This is the middle of a servo's three-piece case. Datum: its foot, on centre.

- Outline 40 x 20 mm, R1.5; the neighbours are 22.8 apart. The upper one has a round-ended mouth, 37.6 x 17.6; the lower one has a round-ended lip, 37.55 x 17.55 and 0.5 high, that enters the foot. Both seams take a 0.5 O-ring, which lies round the lip; the upper seam's rebate is in the upper neighbour, the lower seam's in this part. Four M2 screws pass at ±17.7, ±7.7.
- x = 9.75: motor 15 x 18, face at 19.7, pinion to 22.2, M1.6 screws at y = ±6. Above it, a 3 x 1.5 bush seats at 26.3, inside a turning bell of 8.6 bore.
- x = -10: bearing 13 x 4, top at 20.5; sensor 11 across, face at 15, M1.6 screws at x = -3.4, y = ±5.1.
- x = 0.75: fixed 2 mm pin, foot at 15.3. A 15.6 wheel turns round it at 20.8 to 21.8 and is laid in from above.
- Board 37.2 x 17.2, upper face at 1.4.
- Lead slot at x = -20, 5.6 x 3.7.

Bearing load 325 N, heat 5 W, splashes. 4,000 a year.

Everything enters from above or below, so I mill the part from a 6061-T6 billet in two set-ups, then anodise it. The aluminium also spreads the motor's heat: the motor slides into a 15.03 mm bore, and eight grooves 0.4 deep on each side add surface.

The deck's top is at 20.5, which leaves 0.8 over the motor's face for its screws. The bush needs a post that fits inside the 8.6 bell, so the post is 8 across. It would block the 15.6 wheel on its way down. Its head therefore has a flat 2.3 from the motor axis: the wheel passes it 1.3 off its place, with 0.2 to spare, and then slides under the head.

A lip 1 mm high, with 0.05 of play, centres the upper neighbour. A ledge at 1.4 carries the board. The rooms have round ends, which leaves solid corners for the four screws outside the O-rings.

CAD program (CadQuery, mm):

```python
"""Middle case."""

import math
import cadquery as cq

CASE_L, CASE_W, CASE_R = 40, 20, 1.5
MIDDLE_H = 22.8
EDGE = 0.15  # break on seams and outer edges
LEAD_IN = 0.2  # chamfer on seats, spigots and shaft ends
OUTPUT_X = -10
RIB_COUNT, RIB_PITCH, RIB_FIRST, RIB_GAP = 8, 2.5, 2.8, 0.6  # cooling grooves, from the middle case's foot; cut before anodising
RIB_DEPTH = 0.4
ROOM_L, ROOM_W = 37.6, 17.6  # round-ended mouth of the top and middle cases
INNER_L, INNER_W = 36, 16  # inside of the locating lips
LIP_PLAY = 0.05
REBATE_W, REBATE_H = 0.6, 0.4  # squeezes the seam ring by a fifth
SCREW_X, SCREW_Y = 35.4, 15.4
SCREW_WAY_D = 2.3
# module, teeth of pinion and wheel, the wheel's width, and what comes off each tooth for backlash
MESH_1 = (0.3, 9, 51, 1, 0.015)
MESH_4 = (0.5, 10, 33, 4.5, 0.005)
CENTRE_X = OUTPUT_X + MESH_4[0] * (MESH_4[1] + MESH_4[2]) / 2
MOTOR_X = CENTRE_X + MESH_1[0] * (MESH_1[1] + MESH_1[2]) / 2
CENTRE_SEAT_D = 2.01  # the shaft pushes in and pulls out by hand
LIGHT_PRESS = 0.01  # of the outer rings
BUSH_D = 3
BUSH_L = 1.5
LOWER_BEARING = (5, 13, 4)
LOWER_SEAT_D = LOWER_BEARING[1] - LIGHT_PRESS
LEDGE_H, BOARD_ROOM_H, SENSOR_SEAT_H, MOTOR_SEAT_H, DECK_H, MIDDLE_LIP_H = 1.4, 2.2, 15, 19.7, 20.5, 1
BAY_END_X, BAY_CORNER_R = -1.25, 3.5
POST_D, POST_FLAT, POST_H, POST_ROOM_D, POST_ROOM_H = 8, 2.3, 5.8, 6, 2
UNDERCUT_FLAT = 1.45  # the first wheel runs under the post's head
RELIEF_D, RELIEF_H = 11.2, 0.3  # clears the lower bearing's inner ring and shield
THRUST_D, THRUST_H = 3, 0.3
CENTRE_SEAT_L, PIN_PILOT_D, PIN_PILOT_L = 5.5, 1.8, 0.7
MOTOR_PLAY = 0.03
SLOT_W, SLOT_H = 5.6, 3.7  # for the grommet
SMALL_SCREW_D = 1.6
SMALL_HOLE_D = 1.8
BUSH_PILOT_D = 2.8
MOTOR_D = 15
MOTOR_PCD = 12
SENSOR_EARS = [(6.6, y) for y in (-5.1, 5.1)]  # both on one side, so that it fits one way only
SENSOR_NOSE_D = 5
SCREWS = [(i * SCREW_X / 2, j * SCREW_Y / 2) for i, j in ((-1, -1), (1, -1), (1, 1), (-1, 1))]
MOTOR_SCREWS = [(MOTOR_X, j * MOTOR_PCD / 2) for j in (-1, 1)]
SENSOR_SCREWS = [(OUTPUT_X + x, y) for x, y in SENSOR_EARS]
RIB_HEIGHTS = [RIB_FIRST + k * RIB_PITCH for k in range(RIB_COUNT)]


def level(z, x=0):
    return cq.Workplane("XY", origin=(x, 0, z))


def rounds(part, z, diameter):
    """The circular edges of this diameter at height z."""
    return part.edges("%CIRCLE").filter(lambda e: abs(e.Center().z - z) < 1e-4 and abs(2 * e.radius() - diameter) < 1e-4)


def drilled(diameter, depth, angle=140):
    """A drilled hole with its point, from z = 0 downward."""
    point = diameter / 2 / math.tan(math.radians(angle / 2))
    return (
        cq.Workplane("XZ")
        .polyline([(0, 0), (diameter / 2, 0), (diameter / 2, -depth), (0, -depth - point)])
        .close()
        .revolve(360, (0, 0, 0), (0, 1, 0))
    )


def flatted(x, z, diameter, flat, height):
    """A round post about (x, 0) with a flat toward -x."""
    return (
        level(z, x)
        .circle(diameter / 2)
        .extrude(height)
        .cut(level(z, x - flat - diameter / 2).rect(diameter, diameter).extrude(height))
    )


def obround(z, length, width, height):
    return level(z).slot2D(length, width).extrude(height)


# The room for sensor and wires
bay = (
    obround(0, INNER_L, INNER_W, SENSOR_SEAT_H)
    .cut(level(0, BAY_END_X).box(CASE_L, CASE_W, SENSOR_SEAT_H, centered=(False, True, False)))
    .edges("|Z and >X")
    .fillet(BAY_CORNER_R)
)

case = (
    cq.Workplane("XY")
    .box(CASE_L, CASE_W, MIDDLE_H, centered=(True, True, False))
    .edges("|Z")
    .fillet(CASE_R)
    .faces("<Z or >Z")
    .edges()
    .chamfer(EDGE)
)

# Cooling grooves along both sides
case = case.cut(
    cq.Workplane("XY")
    .pushPoints([(0, side * CASE_W / 2, z) for side in (-1, 1) for z in RIB_HEIGHTS])
    .box(CASE_L, 2 * RIB_DEPTH, RIB_GAP)
)

# Locating lip and gear deck
case = (
    case.union(obround(MIDDLE_H, ROOM_L - LIP_PLAY, ROOM_W - LIP_PLAY, MIDDLE_LIP_H))
    .faces(">Z")
    .edges()
    .chamfer(LEAD_IN)
    .cut(obround(DECK_H, INNER_L, INNER_W, MIDDLE_H))
)

# Post of the second gear and thrust face of the first gear
case = (
    case.union(flatted(MOTOR_X, DECK_H, POST_D, UNDERCUT_FLAT, POST_ROOM_H))
    .union(flatted(MOTOR_X, DECK_H + POST_ROOM_H, POST_D, POST_FLAT, POST_H - POST_ROOM_H))
    .union(level(DECK_H, CENTRE_X).circle(THRUST_D / 2).extrude(THRUST_H))
)

# Board ledge, seam rebate, sensor bay and motor bore
case = (
    case.cut(obround(0, ROOM_L + 2 * REBATE_W, ROOM_W + 2 * REBATE_W, REBATE_H))
    .cut(obround(0, ROOM_L, ROOM_W, LEDGE_H))
    .cut(obround(0, INNER_L, INNER_W, BOARD_ROOM_H))
    .cut(bay)
    .cut(level(0, MOTOR_X).circle((MOTOR_D + MOTOR_PLAY) / 2).extrude(MOTOR_SEAT_H))
    .cut(level(0, MOTOR_X).circle(POST_ROOM_D / 2).extrude(DECK_H + POST_ROOM_H))
)
case = rounds(case, BOARD_ROOM_H, MOTOR_D + MOTOR_PLAY).chamfer(LEAD_IN)

# Seats of the lower bearing, the sensor's nose, the centre shaft and the post's bush
case = (
    case.cut(level(DECK_H, OUTPUT_X).circle(LOWER_SEAT_D / 2).extrude(-LOWER_BEARING[2]))
    .cut(level(DECK_H, OUTPUT_X).circle(RELIEF_D / 2).extrude(-LOWER_BEARING[2] - RELIEF_H))
    .cut(level(DECK_H, OUTPUT_X).circle((SENSOR_NOSE_D + LIP_PLAY) / 2).extrude(-DECK_H))
    .cut(level(DECK_H + THRUST_H, CENTRE_X).circle(CENTRE_SEAT_D / 2).extrude(-CENTRE_SEAT_L))
    .cut(drilled(PIN_PILOT_D, CENTRE_SEAT_L + PIN_PILOT_L).translate((CENTRE_X, 0, DECK_H + THRUST_H)))
    .cut(level(DECK_H + POST_H, MOTOR_X).circle(BUSH_D / 2).extrude(-BUSH_L))
    .cut(level(DECK_H + POST_H, MOTOR_X).circle(BUSH_PILOT_D / 2).extrude(-POST_H))
)
case = rounds(case, DECK_H, LOWER_SEAT_D).chamfer(LEAD_IN)
case = rounds(case, DECK_H + POST_H, BUSH_D).add(rounds(case, DECK_H + THRUST_H, CENTRE_SEAT_D)).chamfer(EDGE)

# Screw holes and the grommet's slot
case = (
    case.cut(level(0).pushPoints(SCREWS).circle(SCREW_WAY_D / 2).extrude(MIDDLE_H))
    .cut(level(0).pushPoints(MOTOR_SCREWS).circle(SMALL_HOLE_D / 2).extrude(MIDDLE_H))
    .cut(level(0).pushPoints(SENSOR_SCREWS).circle(SMALL_SCREW_D / 2).extrude(MIDDLE_H))
    .cut(level(0, -CASE_L / 2).rect(CASE_L - INNER_L + SLOT_W, SLOT_W).extrude(SLOT_H))
)

result = case
```
